- Seals the split between base and lid of a small cable outlet, and the cable itself, to IP65.
- Datum: the point where the split bends. y runs forward, x across, z up. The split is level behind it and rises at 25° in front.
- Base and lid stay 0.9 mm apart. Their outline is 31.4 mm wide, from y −16.3 to 10, with 2.5 mm cut off the front corners.
- Lid feet, 5.2 mm across, pass at x ±11.8, y −12 and 3.
- Wires and a 12 mm wide cable flange need an opening 14 mm wide, from y −13 to 6. Between the feet the outer walls are 2.4 mm thick.
- Cable: 5.8 to 6 mm, leaving along the 25° slope through an 8 mm hole formed by base and lid. The flange ends 5.25 mm along it.
- About 100 °C. 20,000 a year.

Two separate seals would meet at the cable and could leak there. One compression-moulded NBR piece joins the flat gasket and the cable's grommet.

The gasket follows the bent split and is 1.2 mm thick. In the 0.9 mm gap it is squeezed by 25 %. Its opening is 15.6 mm wide and widens between the feet, so the rubber lies on the walls. At the front 3.5 mm remain. Holes of 5.4 mm clear the lid's feet.

The grommet starts 5.5 mm along the cable, just past the flange, and is 6 mm long. Its outside is 8.4 mm for the 8 mm hole. Its bore is 5.6 mm, so it still grips a 5.8 mm jacket.

The mould parts along the middle of the gasket, and a pin forms the bore.

CAD program (CadQuery, mm):

```python
"""Outlet seal. x and y are measured from the bend of the split, but z = 0 lies 5.05 mm below it."""

from math import cos, radians, sin, tan
import cadquery as cq

FRAME = 60
CABLE_D = 6
OUTLET_W, OUTLET_REAR, OUTLET_FRONT, OUTLET_R, OUTLET_CORNER = 31.4, -16.3, 10, 2, 2.5
OUTLET_H, BASE_H, SEAM_GAP, SEAM_SEAL_T, SEAM_ANGLE = 11, 4.6, 0.9, 1.2, 25
SEAM_Z = BASE_H + SEAM_GAP / 2
OUTLET_SCREW_X = 11.8
OUTLET_SCREW_YS = (-12, 3)
OUTLET_WALL = 2.4
OUTLET_ROOM_W = 15.6
OUTLET_BAY_L = 7
FOOT_D = 5.2
FOOT_PLAY = 0.2
FOOT_HOLE = FOOT_D + FOOT_PLAY
GROMMET_WALL = 3.5
GROMMET_D = 8.4
GROMMET_FROM = 5.5
GROMMET_TO = 11.5
GROMMET_BORE = CABLE_D - 0.4                                    # it grips the thinnest jacket, 5.8


def polar(radius, angle):
    return radius * cos(radians(angle)), radius * sin(radians(angle))


def slope(angle, length):
    return length * tan(radians(angle))


OUTLET_SCREWS = [(side * OUTLET_SCREW_X, y) for y in OUTLET_SCREW_YS for side in (-1, 1)]
CABLE_WAY = cq.Plane(origin=(0, 0, SEAM_Z), xDir=(1, 0, 0), normal=(0, *polar(1, SEAM_ANGLE)))
OUTLET_BAY_Y = sum(OUTLET_SCREW_YS) / 2


def outlet_corners():
    side = OUTLET_W / 2
    half = [(side, OUTLET_REAR), (side, OUTLET_FRONT - OUTLET_CORNER), (side - OUTLET_CORNER, OUTLET_FRONT)]
    return half + [(-x, y) for x, y in half[::-1]]


def room_corners(width, bay, front):
    """The room in the outlet: a way for the wires, and a bay on each side between the screws."""
    side, wall = width / 2, OUTLET_W / 2 - OUTLET_WALL
    half = [(side, OUTLET_REAR + OUTLET_WALL), (side, OUTLET_BAY_Y - bay / 2), (wall, OUTLET_BAY_Y - bay / 2),
            (wall, OUTLET_BAY_Y + bay / 2), (side, OUTLET_BAY_Y + bay / 2), (side, front)]
    return half + [(-x, y) for x, y in half[::-1]]


def seam_line(off, reach=FRAME / 2):
    """The seam between base and lid from the side, as (y, z): level, then rising with the cable."""
    kink = -off * tan(radians(SEAM_ANGLE / 2))
    return [(-reach, SEAM_Z + off), (kink, SEAM_Z + off), (reach, SEAM_Z + off + slope(SEAM_ANGLE, reach - kink))]


def make_outlet_seal():
    """The gasket between base and lid, in one with the cable's grommet."""
    outlet = (
        cq.Workplane("XY")
        .polyline(outlet_corners()).close()
        .extrude(2 * OUTLET_H)
        .edges("|Z and (not <Y)").fillet(1)
        .edges("|Z and <Y").fillet(OUTLET_R)
    )
    room = (
        cq.Workplane("XY")
        .polyline(room_corners(OUTLET_ROOM_W, OUTLET_BAY_L, OUTLET_FRONT - GROMMET_WALL)).close()
        .extrude(2 * OUTLET_H)
        .edges("|Z").fillet(1)
    )
    seam = (
        cq.Workplane("YZ")
        .polyline(seam_line(-SEAM_SEAL_T / 2) + seam_line(SEAM_SEAL_T / 2)[::-1]).close()
        .extrude(FRAME / 2, both=True)
    )
    grommet = (
        cq.Workplane(CABLE_WAY)
        .workplane(offset=GROMMET_FROM)
        .circle(GROMMET_D / 2)
        .extrude(GROMMET_TO - GROMMET_FROM)
    )
    bore = cq.Workplane(CABLE_WAY).circle(GROMMET_BORE / 2).extrude(2 * OUTLET_FRONT)
    screw_holes = cq.Workplane("XY").pushPoints(OUTLET_SCREWS).circle(FOOT_HOLE / 2).extrude(2 * OUTLET_H)
    return outlet.cut(room).intersect(seam).union(grommet).cut(bore).cut(screw_holes)


result = make_outlet_seal()
```
